- Closes the underside of a pluggable-module port on a circuit board, and carries a grounding spring at each end.
- Datum: front face of the port's collar y = 0, board top z = 0, centre x = 0; mm.
- Shell walls: x = ±9.375 to ±9.625. Lower edges at z = 0.85 for y = 0.65 to 4 and 36.5 to 37.5, otherwise 1.35. Feet 2.8 wide reach the board at y = 7.8, 16.8, 25.8, 34.8 (left) and 12.3, 21.3, 30.3 (right). The walls can spread and need holding from outside.
- Wall folds close beneath at z = 0.6, at y = 4.4 to 5.8 and 18.8 to 23.8 (left) and 4.4 to 10.3 and 32.3 to 35.9 (right). They are flat from x = ±7.875 to ±8.875 and curve up into the walls from there.
- Module slides above z = 0.9.
- Front spring: 16.8 wide, hooks the edge at y = 0.85.
- Rear spring: hooks the edge at y = 37.5. Four fingers, 2.9 wide at 4.1 pitch, slope down through the plane of the floor's top 5.7 ahead of it and end at most 6.6 ahead; they must not stub the module. Slots 1.6 x 1 at x = ±2 and ±5.6 lie 3.2 ahead.
- Connector starts at y = 38.8.
- Yearly need: 200,000.

Between the folds at z = 0.6 and the wall edges at 0.85 there is room for 0.25 mm strip. Phosphor bronze lets the tabs and barbs spring; it is stamped in a progressive die and nickel plated.

Keys at both ends bear under the walls. Beside each foot the edge steps out to the wall's inner face as a spacer, and four tabs 4.7 mm wide stand outside the walls between the feet, so the walls can neither close nor spread. The tabs' tops flare to lead the shell in.

Four pockets of 3.5 x 1.3 mm take the rear spring's fingertips below the module's path, with 0.3 mm at each side and room for the fingers to lengthen. Two shallow barbs catch the spring's inner slots. Two tongues bent 45 degrees pass through the outer slots and stand on the board, which supports the rear edge.

CAD program (CadQuery, mm):

```python
"""Floor."""

from math import cos, hypot, radians, sin, tan
import cadquery as cq

SIDES = (-1, 1)  # left, right
CORNER = 0.15
SHEET = 0.25
BEND_R = 0.5
FRONT = 0.65
FLOOR = 0.85
HOOK_Y, HOOK_NOTCH = 0.85, 17.1  # a notch in the front edge locates the front spring
ROWS, FIRST_PIN, PIN_PITCH, LAST_PITCH = 19, 7.8, 9, 10.6  # QSFP footprint (SFF-8436): 12 plated holes of 1.05
STAGGER = PIN_PITCH / 2
FOOT_W = 2.8
LEFT_PINS = [FIRST_PIN + k * PIN_PITCH for k in range(4)] + [FIRST_PIN + 3 * PIN_PITCH + LAST_PITCH]
PINS = {-1: LEFT_PINS, 1: [y + STAGGER for y in LEFT_PINS]}
INNER, OUTER, MIDDLE_R = (ROWS - SHEET) / 2, (ROWS + SHEET) / 2, BEND_R + SHEET / 2
ROOF_HALF = INNER - BEND_R
WRAP = OUTER - BEND_R
FLOOR_END, TAB_W = 37.5, 4.7
TAB = [(100, BEND_R), 0.35, (-30, BEND_R), 0.3]  # drawn free, 0.03 into the wall; its top flares as a lead-in
KEYS = [(FRONT, 4), (36.5, FLOOR_END)]
TABS = {-1: [12.3, 30.3], 1: [16.8, 25.8]}
TAB_ROOT = WRAP + 0.05
FLOOR_HOLE_X, FLOOR_HOLE_Y, FLOOR_HOLE = 7.2, 12.3, 2
FOIL = 0.05
LAND = 0.5
ARCH_ANGLE, ARCH_R = 20, 4.3  # so gentle that a finger springs back from flat
FLANK = FOIL + ARCH_R * tan(radians(ARCH_ANGLE / 2))
ARCH_L = LAND + 3 * ARCH_R * sin(radians(ARCH_ANGLE)) + (FOIL + FLANK) * cos(radians(ARCH_ANGLE))
BARB_X = 2
PROP_X = 5.6
TAIL_HOLE = 3.2
POCKETS = 4
POCKET_PITCH = 4.1
POCKET = (3.5, 1.3)
PEG_W = 1.2
BARB_LEAD = 0.65  # tongues under the floor
BARB_Y = FLOOR_END - TAIL_HOLE + BARB_LEAD
BARBS = [*[(side * BARB_X, 1.05, -13) for side in SIDES],  # hook the rear spring
         *[(side * PROP_X, 1.15, -45) for side in SIDES]]  # stand on the board under it


def front_edge(side):
    """Corners of one side of the front spring's notch, from the middle outward."""
    return [(side * HOOK_NOTCH / 2, HOOK_Y, CORNER), (side * HOOK_NOTCH / 2, FRONT, 0)]


def strip(plane, path, width, thickness=SHEET):
    """A bent strip; its section follows path from the plane's origin, about its middle line."""
    x, y, heading = 0, 0, 0
    stations = [(x, y, heading)]  # the start, then the middle and end of each move
    for move in path:
        if isinstance(move, tuple):
            turn = radians(move[0]) / 2
            chord = 2 * (move[1] + thickness / 2) * sin(abs(turn) / 2)
        else:
            turn, chord = 0, move / 2
        for _ in range(2):
            x += chord * cos(heading + turn / 2)
            y += chord * sin(heading + turn / 2)
            heading += turn
            stations.append((x, y, heading))
    left, right = ([(x - t * sin(a), y + t * cos(a)) for x, y, a in stations] for t in (thickness / 2, -thickness / 2))

    section = cq.Workplane(plane).workplane(offset=-width / 2).moveTo(*right[0])
    for edge, moves in ((left, path), (right[::-1], path[::-1])):
        section = section.lineTo(*edge[0])
        for move, middle, end in zip(moves, edge[1::2], edge[2::2]):
            section = section.threePointArc(middle, end) if isinstance(move, tuple) else section.lineTo(*end)
    return section.close().extrude(width)


def lance(body, x, length, angle):
    """Cuts a tongue from the sheet, and bends it out."""
    middle = FLOOR - SHEET / 2
    slot = cq.Workplane("XY", origin=(x, BARB_Y - length / 2, middle)).box(PEG_W, length, 2 * SHEET)
    plane = cq.Plane(origin=(x, BARB_Y, middle), xDir=(0, -1, 0), normal=(-1, 0, 0))
    tongue = strip(plane, [(angle, BEND_R), length - radians(abs(angle)) * MIDDLE_R], PEG_W)
    return body.cut(slot).union(tongue)


def floor_edge(side):
    """Corners of the floor's long edge, front to rear: keys, spacers against the feet, and tabs."""
    step = lambda y0, y1, x, r: [(y0, ROOF_HALF, 0.1), (y0, x, r), (y1, x, r), (y1, ROOF_HALF, CORNER)]
    steps = [step(*span, OUTER, CORNER) for span in KEYS]
    steps += [step(y - FOOT_W / 2, y + FOOT_W / 2, INNER, CORNER) for y in PINS[side] if y < FLOOR_END]
    steps += [step(y - TAB_W / 2, y + TAB_W / 2, TAB_ROOT, 0) for y in TABS[side]]
    return front_edge(side) + [(side * x, y, r) for s in sorted(steps) for y, x, r in s][1:-1]


corners = floor_edge(1) + floor_edge(-1)[::-1]
floor = (
    cq.Workplane("XY", origin=(0, 0, FLOOR - SHEET))
    .polyline([(x, y) for x, y, r in corners])
    .close()
    .extrude(SHEET)
)
for radius in sorted({r for x, y, r in corners if r}):
    floor = (
        floor.edges("|Z")
        .filter(lambda e: any(r == radius and hypot(e.Center().x - x, e.Center().y - y) < 0.001 for x, y, r in corners))
        .fillet(radius)
    )

holes = (
    cq.Workplane("XY")
    .pushPoints([(side * FLOOR_HOLE_X, FLOOR_HOLE_Y) for side in SIDES])
    .rect(FLOOR_HOLE, FLOOR_HOLE)
    .extrude(FLOOR + SHEET)
    .edges("|Z")
    .fillet(CORNER)
)
pockets = (
    cq.Workplane("XY", origin=(0, FLOOR_END - ARCH_L - POCKET[1] / 2, 0))
    .rarray(POCKET_PITCH, 1, POCKETS, 1)
    .rect(*POCKET)
    .extrude(FLOOR + SHEET)
    .edges("|Z")
    .fillet(CORNER)
)
floor = floor.cut(holes).cut(pockets)

for barb in BARBS:
    floor = lance(floor, *barb)

tab = strip(cq.Plane(origin=(TAB_ROOT, 0, FLOOR - SHEET / 2), xDir=(1, 0, 0), normal=(0, -1, 0)), TAB, TAB_W)
tab = tab.faces(">Z").edges("not |Y").fillet(CORNER)
for side, heading in zip(SIDES, (180, 0)):
    for y in TABS[side]:
        floor = floor.union(tab.rotate((0, 0, 0), (0, 0, 1), heading).translate((0, y, 0)))

result = floor
```
